- Half of a clamp that holds a drone's rotor boom under its wing. Two identical halves face each other round the boom's tube.
- Datum: the tube's axis. The tube is aluminium, 22 mm outside, straight here, and must not be drilled.
- Above, two tapped M4 pads lie 14 mm to each side of the axis, their faces 14.5 mm up. Each pad is 8 mm wide and 20 mm long. Bolts come from below through both halves.
- The boom's shell leaves a rounded space 43 mm wide and 41 mm high round the pair.
- Worst load on one pair: 300 N upwards into the pads, or 230 N downwards on the bolts, with rotor vibration.
- Dry, −10 to 40 °C.
- Eight per aircraft, 800 a year.

The pair must grip the tube without a hole in it, so clamping friction does the work, backed by a film of glue.

Each half is a block of 6061, 35 × 20 × 14 mm, with a 22 mm trough. Its parting face stands 0.5 mm off the tube's axis. The 1 mm gap between halves means that the bolts squeeze the tube before the blocks can meet.

Sawn flat bar gives the outside, leaving only the trough to mill and two 4.3 mm holes to drill. One shape serves above and below, which makes a single batch of 800.

The crown is 3.5 mm thick. As a beam between supports 28 mm apart, 300 N gives 2.1 N m over 41 mm³, or 51 MPa before bolt preload. Preload crosses the same crown, because the halves never meet, and it can be far the greater load. The usual 3 N m on an M4 bolt gives about 3.75 kN, or 7.5 kN a pair: nearly 1300 MPa by the same sum, where 6061-T6 yields at about 240 MPa. The crown can't take that, so the bolts are tightened with a torque screwdriver to 0.3 N m and no more, with threadlocker against the vibration. That gives about 750 N a pair, which still outweighs the 230 N pull, and 180 MPa in the crown with the 300 N added. The 20 mm length matches the pads. The thinnest metal, 0.85 mm, is between hole and trough at the parting face, so the drilling jig must locate from the trough.

The model, in build123d:

```python
"""Saddle. One half of the clamp that holds a boom's tube under the hardpoints, with a bolt on each side of the tube"""

import math
from build123d import *

TUBE_D = 22
SADDLE = (35, 20, 14)
SADDLE_GAP = 0.5  # the halves never meet, so the crown carries the bolts' preload: tighten to 0.3 N m, no more
BOLT_X = 14
SADDLE_HOLE = 4.3
ADD = Mode.ADD
CUT = Mode.SUBTRACT


def rod(d, z0, z1, mode=ADD):
    """A cylinder from z0 to z1 at each current location."""
    with Locations((0, 0, (z0 + z1) / 2)):
        Cylinder(d / 2, abs(z1 - z0), mode=mode)


def block(x0, x1, y0, y1, z0, z1, mode=ADD):
    with Locations(((x0 + x1) / 2, (y0 + y1) / 2, (z0 + z1) / 2)):
        Box(abs(x1 - x0), abs(y1 - y0), abs(z1 - z0), mode=mode)


def lengthwise(x, z):
    """A place whose z runs along y."""
    return Location((x, 0, z), (-90, 0, 0))


def ring_of(d, count, start=0):
    return [Pos(d / 2 * math.cos(a), d / 2 * math.sin(a)) for a in (math.radians(start + 360 * k / count) for k in range(count))]


with BuildPart() as saddle:
    block(-SADDLE[0] / 2, SADDLE[0] / 2, -SADDLE[1] / 2, SADDLE[1] / 2, SADDLE_GAP, SADDLE_GAP + SADDLE[2])
    with Locations(lengthwise(0, 0)):
        rod(TUBE_D, -SADDLE[1], SADDLE[1], CUT)
    with Locations(*ring_of(2 * BOLT_X, 2)):
        rod(SADDLE_HOLE, 0, 20, CUT)

result = saddle.part
```
